This cover closes the lower outer corner of a car wash's travelling bridge, next to a cover that stands 82 mm proud and ends in an upright edge 1,324 mm from the bay's centre, between 2,344 and 2,590 mm above the floor. Posts pass 1,675 mm out, a roller's stud hangs down to 2,668 mm, a spray arm turns below with its top at 2,230 mm, and the bridge offers two M8 holes, 1,380 mm out at 2,415 mm and 1,560 mm out at 2,515 mm, in a face 2 mm behind the covers' rims. It meets sun, spray and detergent but carries no load, no screw should show, and 600 are needed a year.

At 600 a year a vacuum-forming mould is enough, and ASA keeps its colour and toughness in the sun. The pod is a plain pan, 82 mm deep to lie flush with its neighbour, with a 4 mm wall, 3 degrees of draft to leave the mould and edges rounded to 20 mm.

Its inner edge starts at 1,327 mm, a 3 mm gap beside the neighbour. The outer edge slopes out to a corner at 1,652 mm, which its rounding draws in to 1,644 mm, 31 mm from the passing posts. The lowest corner, at 2,260 mm, is rounded to 2,266 mm, 36 mm above the arm, and the top edge rises no higher than 2,590 mm, well under the roller's stud.

The pod has no holes. Two threaded pillars, 80 mm long, are bonded to the inside of its face and reach back to the bridge's holes, where they are screwed from behind.

The part in build123d (millimetres):

```python
"""Right pod. x counts from the bay's centre and y upward from 2,660 mm above the floor; the rim lies on z = 0, with the face toward +z."""

import math
from build123d import *

SIGNAL_W = 372
SIGNAL_H = 566
SIGNAL_DEPTH = 80.8
SIGNAL_T = 2.8
COVER_DEPTH = 82
COVER_T = 4
COVER_DRAFT = 3
CREASE_Z, PANEL_LEAN, PANEL_EDGE, COVER_EDGE = 2660, 8, 20, 14
CHIN_Z, CHIN_R, CHIN_SLOPE = 2500, 20000, 20  # the arched bevel along the panel's lower edge
PANEL = ((1030, 2453), (1138, 2420), (1138, CREASE_Z), (1062, 2995))
CHEEK = ((1141, 2419), (1324, 2344), (1324, 2590), (1296, 2640), (1245, 3018), (1060, 3018), (1141, CREASE_Z))
POD = ((1327, 2343), (1532, 2260), (1652, 2566), (1327, 2590))
TUB_L = 430
TUB_W = 400
TUB_H = 135
TUB_X = -47
TUB_T = 3
TUB_DRAFT = 6
Z = Vector(0, 0, 1)
SIDE = Plane.YZ  # sketch in y and z, looking along x


def tan(degrees):
    return math.tan(math.radians(degrees))


def anticlockwise(points):
    turn = sum(p[0] * q[1] - q[0] * p[1] for p, q in zip(points, [*points[1:], points[0]]))
    return list(points if turn > 0 else reversed(points))


def outline(points, plane=Plane.XY):
    """A closed outline; a third number rounds that corner."""
    points = anticlockwise(points)
    with BuildSketch(plane) as sketch:
        Polygon(*[p[:2] for p in points], align=None)
        for x, y, radius in (p for p in points if len(p) == 3):
            fillet(sketch.vertices().sort_by_distance((x, y, 0))[0], radius)
    return sketch.sketch


def shifted(points, by, closed=False):
    """A line through points, moved to its left."""
    points = [Vector(*p[:2]) for p in points]
    ways = [(q - p).normalized() for p, q in zip(points, points[1:] + points[:closed])]
    pairs = zip([ways[-1 if closed else 0], *ways], ways if closed else [*ways, ways[-1]])
    return [tuple(p + Z.cross(a + b) * (by / (1 + a.dot(b))))[:2] for p, (a, b) in zip(points, pairs)]


def shell_body(points, depth, edge, wall=0, draft=COVER_DRAFT, below=0, lean=0, bevel=None):
    """A drafted pan with rounded edges, or with wall the room in it; with lean its face tilts back above y = 0."""
    points = anticlockwise(points)
    side, top = wall / math.cos(math.radians(draft)), depth - wall
    with BuildPart() as body:
        loft([outline(shifted(points, side + z * tan(draft), True), Plane.XY.offset(z)) for z in (-below, top + 5 * bool(lean))], ruled=True)
        if lean:
            crease, far = -wall * tan(lean / 2), 600
            face = outline([(-far, top), (crease, top, 600 - wall), (crease + far, top - far * tan(lean)), (crease + far, 2 * depth), (-far, 2 * depth)], SIDE)
            extrude(face, 2000, both=True, mode=Mode.SUBTRACT)
        if bevel:
            add(bevel, mode=Mode.SUBTRACT)
        creases = CHIN_Z - CREASE_Z - 30 if bevel else -50
        blend = [e for e in body.edges() if e.center().Z > 1 - below and not (lean and abs(e.tangent_at(0.5).X) > 0.999 and creases < e.center().Y < 50)]
        fillet(blend, edge - wall)
    return body.part


def on_cover(points, hand=1):
    return [(hand * x, z - CREASE_Z) for x, z in points]


SHELLS = {
    "Panel": (on_cover(PANEL) + on_cover(PANEL[::-1], -1), COVER_DEPTH, PANEL_EDGE, COVER_T, COVER_DRAFT, PANEL_LEAN),
    "Left cheek": (on_cover(CHEEK, -1), COVER_DEPTH, COVER_EDGE, COVER_T, COVER_DRAFT, PANEL_LEAN),
    "Right cheek": (on_cover(CHEEK), COVER_DEPTH, COVER_EDGE, COVER_T, COVER_DRAFT, PANEL_LEAN),
    "Left pod": (on_cover(POD, -1), COVER_DEPTH, PANEL_EDGE, COVER_T, COVER_DRAFT, 0),
    "Right pod": (on_cover(POD), COVER_DEPTH, PANEL_EDGE, COVER_T, COVER_DRAFT, 0),
    "Trolley cover": ([(TUB_X + x * TUB_L / 2, y * TUB_W / 2) for x, y in ((-1, -1), (1, -1), (1, 1), (-1, 1))], TUB_H, 25, TUB_T, TUB_DRAFT, 0),
    "Signal case": ([(x * SIGNAL_W / 2, y * SIGNAL_H / 2) for x, y in ((-1, -1), (1, -1), (1, 1), (-1, 1))], SIGNAL_DEPTH, 22, SIGNAL_T, COVER_DRAFT, 0),
}


def chin(wall):
    """What the panel's arched bevel takes off its face, or with wall off the room in it."""
    top, crease = COVER_DEPTH - wall, CHIN_R + wall * tan(CHIN_SLOPE / 2)
    wedge = [(crease + 30, top + 30 * tan(CHIN_SLOPE)), (crease - 110, top - 110 * tan(CHIN_SLOPE)), (crease - 110, top + 30 * tan(CHIN_SLOPE))]
    with BuildPart() as bevel:
        revolve(outline(wedge, SIDE).rotate(Axis.Z, -5), revolution_arc=10)
    return Pos(0, CHIN_Z - CREASE_Z - CHIN_R) * bevel.part


def shell_solid(name, inside, below=0):
    points, depth, edge, wall, draft, lean = SHELLS[name]
    return shell_body(points, depth, edge, wall * inside, draft, below, lean, chin(wall * inside) if name == "Panel" else None)


def shell_room(name, below=1):
    return shell_solid(name, True, below)


name = "Right pod"

with BuildPart() as pan:
    add(shell_solid(name, False))
    add(shell_room(name), mode=Mode.SUBTRACT)

result = pan.part
```
